We need the upper plate of a spraying drone's centre frame. It ties together four clamp blocks, each of which holds the root of a rotor arm.

Datum is the aircraft's centre, in the plane of the blocks' top faces. The blocks lie on the diagonals, centred 88 mm out; each is 42 mm long and 48 mm wide. Each takes four M4 screws from above, at 16 mm either way along the arm and 19.5 mm either side of it.

At full thrust every block presses inward on the plate with 2.5 kN. An octagonal circuit board, 116 mm across flats and 126 mm across corners, must lift out upward with the plate in place.

Stay within 110 mm of the centre toward the sides and 125 mm along the diagonals. Mist can get in. We build 500 aircraft a year, with one plate each.

The board's way out decides the shape: a ring with four short arms. The round window is 128 mm, which leaves 1 mm all round the board's corners.

Flat 6061-T6, 3 mm thick, is laser cut and anodised. All features go through, so nothing follows the laser but finishing.

The ring is narrowest between the arms, at 83 - 64 = 19 mm. Four inward forces of 2.5 kN put 2.5 / √2 = 1.8 kN along the ring there, or 31 MPa over 57 mm². Bending adds 0.07 x 2500 N x 73.5 mm / 181 mm³, about 71 MPa. The total of about 100 MPa compares with a yield of about 276 MPa.

The arms are 50 mm wide and end 110 mm from the centre, so they cover the blocks. Sixteen 4.5 mm holes pass the M4 screws. Corners are rounded to 4 mm.

CAD program (build123d, mm):

```python
"""Top plate."""

from math import cos, radians, sin, sqrt
from build123d import *

ARM_ANGLES = (225, 315, 45, 135)
CLEAR = {3: 3.4, 4: 4.5, 5: 5.5}  # clearance holes for screws
CLAMP_R = 88
CLAMP_BOLT = 19.5
CLAMP_STATIONS = (-16, 16)
TOP_T, TOP_WAIST, TOP_REACH, TOP_ARM, TOP_WINDOW_D = 3, 83, 110, 25, 128   # the power board lifts out through the window; the ring round it takes the frame's twist in yaw


def outline(points, radius=0, plane=Plane.XY):
    """A polygon with rounded corners."""
    with BuildSketch() as sketch:
        with BuildLine():
            Polyline(*points, close=True)
        make_face()
        if radius:
            fillet(sketch.vertices(), radius)
    face = sketch.face()
    return plane * (face if face.normal_at().Z > 0 else -face)


def swung(x, y, angle):
    return x * cos(radians(angle)) - y * sin(radians(angle)), x * sin(radians(angle)) + y * cos(radians(angle))


LOWER_SCREWS, UPPER_SCREWS = ([swung(CLAMP_R + z, side * CLAMP_BOLT, angle) for angle in ARM_ANGLES for z in CLAMP_STATIONS] for side in (-1, 1))

root = TOP_WAIST * sqrt(2) - TOP_ARM
star = [swung(r, y, 45 + 90 * k) for k in range(4) for r, y in ((root, -TOP_ARM), (TOP_REACH, -TOP_ARM), (TOP_REACH, TOP_ARM), (root, TOP_ARM))]
with BuildPart() as part:
    with BuildSketch():
        add(outline(star, 4))
        Circle(TOP_WINDOW_D / 2, mode=Mode.SUBTRACT)
        with Locations(*LOWER_SCREWS, *UPPER_SCREWS):
            Circle(CLEAR[4] / 2, mode=Mode.SUBTRACT)
    extrude(amount=TOP_T)

result = part.part
```
